The patient's hand holds a grip 20 mm thick and 90 mm long, and this bracket carries it by both ends from a small metal plate behind the knuckles. The plate is 8 mm thick, 46 mm wide and 53 mm long, with two M4 threads 36 mm apart in its front edge; the grip lies across, 57 mm from the plate's middle plane and 4 mm behind that edge, with an M4 thread in each end. A round sensor of 30 mm diameter is screwed to the plate's far side, its axis 43 mm behind the front edge and in the middle of the width. Patients lean on the grip with 80 N; twenty a year, wiped clean between patients.

The hand needs a smooth bow round it, and twenty a year do not pay for a mould, so it is sintered in PA12 and painted for wiping. Left square, the long front and rear edges of bow and arms would rub the hand and lose their paint first, so they are rounded to 1 mm, and the rounding runs on round the tips.

The bow has a pocket that slips over the plate with 0.2 mm play, and a cut-out behind for the sensor. Two M4 screws from the front hold it, so the bracket comes off without touching the sensor.

Inside, 39 mm stays free between grip and bow. The two arms are 4 to 4.5 mm thick and grow from 27 mm deep at the tips to about 58 mm at the bend. Pushed along the grip, each arm takes 40 N at 30 mm: 1,200 / (58 × 4.5² / 6) = 6 MPa, far below what PA12 bears. The grip's screws are countersunk in the tips, so nothing stands out beside the hand.

The part in build123d (millimetres):

```python
"""Hand bracket."""

import math
from functools import cache
from build123d import *

LEAD_IN = 0.5
CLEAR = {2: 2.4, 2.5: 2.9, 3: 3.4, 4: 4.5, 5: 5.5, 6: 6.6, 8: 9}  # ISO 273 medium
HAND_Z = 307
HAND_SENSOR = (30, 18, 19)
CORE = (31, 39, 23, 297, 350)  # the plate in the bow: x from and to, half-width, z from and to
BOW = [(42, 25), (11, 49.5), (-36, 49), (-36, 45), (8, 45), (27, 19)]  # half of the bow's section
BOW_Z, BOW_TIP, BOW_SCREW_Y, BOW_BOSS = (297, 366), (332, 359), 18, 13
BOW_EDGE = 1  # rounding of the long edges, beside the hand
GRIP_X = -22
GRIP_Z = 346
UP = (Align.CENTER, Align.CENTER, Align.MIN)
CUT = Mode.SUBTRACT


def polar(r, angle):
    return r * math.cos(math.radians(angle)), r * math.sin(math.radians(angle))


def rod(d, z0, z1, mode=Mode.ADD):
    """A cylinder from z0 to z1 at each current location."""
    with Locations((0, 0, min(z0, z1))):
        Cylinder(d / 2, abs(z1 - z0), align=UP, mode=mode)


def bore(d, z0, z1):
    rod(d, z0, z1, CUT)


def sink(d, z, way, size=LEAD_IN):
    """A 45 degree chamfer on the mouth at z of a hole that opens toward way."""
    with Locations(Location((0, 0, z), (0 if way < 0 else 180, 0, 0))):
        Cone(d / 2 + size, d / 2, size, align=UP, mode=CUT)


def block(x0, x1, y0, y1, z0, z1, mode=Mode.ADD):
    with Locations(((x0 + x1) / 2, (y0 + y1) / 2, (z0 + z1) / 2)):
        Box(abs(x1 - x0), abs(y1 - y0), abs(z1 - z0), mode=mode)


def outline(points, plane=Plane.XY):
    """A sketch through points (u, v), or (u, v, radius) at a rounded corner."""
    area = sum(p[0] * q[1] - q[0] * p[1] for p, q in zip(points, [*points[1:], points[0]]))
    with BuildSketch() as sketch:
        Polygon(*(p[:2] for p in (points if area > 0 else points[::-1])), align=None)
        for p in points:
            if len(p) > 2 and p[2]:
                fillet(sketch.vertices().sort_by_distance((p[0], p[1], 0))[0], p[2])
    return plane * sketch.sketch


def hull(discs, z=0):
    """A sketch stretched round discs (x, y, radius), listed anticlockwise; a disc of negative radius presses it in from outside."""
    pairs = list(zip(discs, [*discs[1:], discs[0]]))
    ways = [math.degrees(math.atan2(b[1] - a[1], b[0] - a[0]) - math.acos((a[2] - b[2]) / math.dist(a[:2], b[:2]))) for a, b in pairs]
    on = lambda disc, angle: Vector(disc[:2]) + polar(disc[2], angle)
    with BuildSketch(Plane.XY.offset(z)) as sketch:
        with BuildLine():
            for k, (a, b) in enumerate(pairs):
                ThreePointArc(on(a, ways[k - 1]), on(a, ways[k - 1] + (ways[k] - ways[k - 1]) % math.copysign(360, a[2]) / 2), on(a, ways[k]))
                Line(on(a, ways[k]), on(b, ways[k]))
        make_face()
    return sketch.sketch


def slot(a, b, width, plane=Plane.XY):
    return hull([(*a, width / 2), (*b, width / 2)]).moved(plane.location)


def facing(at, way):
    """A location whose z axis points along way."""
    return Plane(origin=at, z_dir=way).location


SUNK = 2.24


@cache
def make_hand_bracket():
    """The faceted bow that holds the grip between its tips.

    x = 0 is the forearm's axis, y runs along the grip, and z runs forward from the elbow:
    the plate's middle plane lies at x = 35, and its front edge at z = 350.
    """
    inner, outer, half, z0, z1 = CORE
    back, tip, shoulder = BOW[0][0], BOW[2][0], BOW[1][0]
    with BuildPart() as bow:
        extrude(outline([(*p, 3 if k in (0, 1, 4, 5) else 0) for k, p in enumerate(BOW)] + [(p[0], -p[1], 3 if k in (0, 1, 4, 5) else 0) for k, p in reversed(list(enumerate(BOW)))], Plane.XY.offset(BOW_Z[0])), BOW_Z[1] - BOW_Z[0])
        extrude(outline([(back + 1, BOW_Z[0]), (back + 1, BOW_Z[1]), (shoulder + 8, BOW_Z[1], 40), (tip, BOW_TIP[1], 10), (tip, BOW_TIP[0], 10), (shoulder + 14, BOW_Z[0], 3)], Plane.XZ), 60, both=True, mode=Mode.INTERSECT)
        fillet(bow.edges().filter_by(Axis.Z).group_by(Axis.X)[0], BOW_EDGE)  # from the tips it runs on along the front and rear edges, which have no kinks
        with Locations(*(((inner + outer) / 2, way * BOW_SCREW_Y) for way in (1, -1))):
            rod(BOW_BOSS, z1, BOW_Z[1] + 1)
        block(inner - 0.2, outer + 0.2, -half - 0.2, half + 0.2, z0 - 1, z1, CUT)
        block(outer, back + 1, -HAND_SENSOR[0] / 2 - 1, HAND_SENSOR[0] / 2 + 1, z0 - 1, HAND_Z + HAND_SENSOR[0] / 2 + 1, CUT)
        with Locations(*(((inner + outer) / 2, way * BOW_SCREW_Y) for way in (1, -1))):
            bore(CLEAR[4], z1, BOW_Z[1])
            bore(7.6, z1 + 8, BOW_Z[1] + 1)
        extrude(slot(((inner + outer) / 2, -7), ((inner + outer) / 2, 7), 7, Plane.XY.offset(BOW_Z[1])), -0.8, mode=CUT)
        for way in (1, -1):
            with Locations(facing((GRIP_X, way * GRIP_HALF, GRIP_Z), (0, way, 0))):
                bore(CLEAR[4], 0, 6)
                bore(SUNK * 4, 3.6, 6)
                sink(CLEAR[4], 3.6, 1, (SUNK * 4 - CLEAR[4]) / 2)
    return bow.part


GRIP_HALF = BOW[3][1]

result = make_hand_bracket()
```
